A 200 V servo motor has a stator core 72 mm long with twelve slots. Each slot needs insulation between its copper wire and the steel.

- Slot, measured from the motor's axis: 6.9 mm wide at 24.9 mm, flat walls widening to 11.8 mm at 33.9 mm, and a shallow peaked floor that ends at 35.3 mm. Inner corners have a radius of 0.5 mm.
- The slot opens to the bore through a mouth 2.4 mm wide. A winding nozzle 1.8 mm wide travels through it.
- At each end of the core lies an insulator 2.5 mm thick with the same slot opening.
- At least 2.5 mm of surface path from wire to core at the slot's ends.
- A closing strip will later rest on the insulation beside the mouth.
- The winding is class F and is varnished afterwards.
- 120,000 a year.

The part has one section from end to end, so polyester (PET), as a class F laminate of film and fleece, is drawn hot through a former and cut to length. The section follows the slot's outline and is 0.35 mm thick all round, which leaves the rest of the slot to copper.

A gap of 2.4 mm matches the slot's mouth and lets the 1.8 mm nozzle through with 0.3 mm on each side. Beside the gap the section turns in and forms two lips, which cover the steel next to the mouth and give the closing strip its seat.

The length is 72 + 2 x 2.5 = 77 mm, so the liner passes through both end insulators and ends flush with them. From wire to core the path is then 2.5 mm along the liner and 0.35 mm across its edge, 2.85 mm in all. The slot traps the liner, and the varnish bonds it.

The model, in CadQuery:

```python
"""Slot liner."""

import math
import cadquery as cq

SHEET = 0.5
SHEETS = 144
STACK = SHEET * SHEETS
TEETH, TOOTH_W, TOOTH_ROOT = 12, 6.2, 34.3
SLOT_FROM, SLOT_R, SLOT_FLOOR_R, SLOT_MOUTH = 24.9, 0.5, 5, 2.4
INSULATOR_T = 2.5
LINER_T = 0.35
LINER_PROUD = INSULATOR_T  # the creepage from wire to core is 2.8 at the slot's ends
HALF_PITCH = math.radians(180 / TEETH)


def slot_half_width(x):
    return (x * math.sin(HALF_PITCH) - TOOTH_W / 2) / math.cos(HALF_PITCH)


SLOT_TO = TOOTH_ROOT * math.cos(HALF_PITCH) + TOOTH_W / 2 * math.sin(HALF_PITCH)
SLOT_CORNERS = [(SLOT_FROM, -slot_half_width(SLOT_FROM)), (SLOT_TO, -slot_half_width(SLOT_TO)), (TOOTH_ROOT / math.cos(HALF_PITCH), 0),
                (SLOT_TO, slot_half_width(SLOT_TO)), (SLOT_FROM, slot_half_width(SLOT_FROM))]


def slot(length):
    """One slot between parallel teeth, lying along x. Its floor is square to each tooth, so that the turns lie in layers."""
    return (
        cq.Workplane("XY")
        .polyline(SLOT_CORNERS).close()
        .extrude(length)
        .edges("|Z and (not >X)").fillet(SLOT_R)
        .edges("|Z and >X").fillet(SLOT_FLOOR_R)
    )


LINER_L = STACK + 2 * LINER_PROUD

mouth = cq.Workplane("XY").center(SLOT_FROM, 0).rect(2, SLOT_MOUTH).extrude(LINER_L)
liner = slot(LINER_L).faces("|Z").shell(-LINER_T).cut(mouth)

result = liner
```
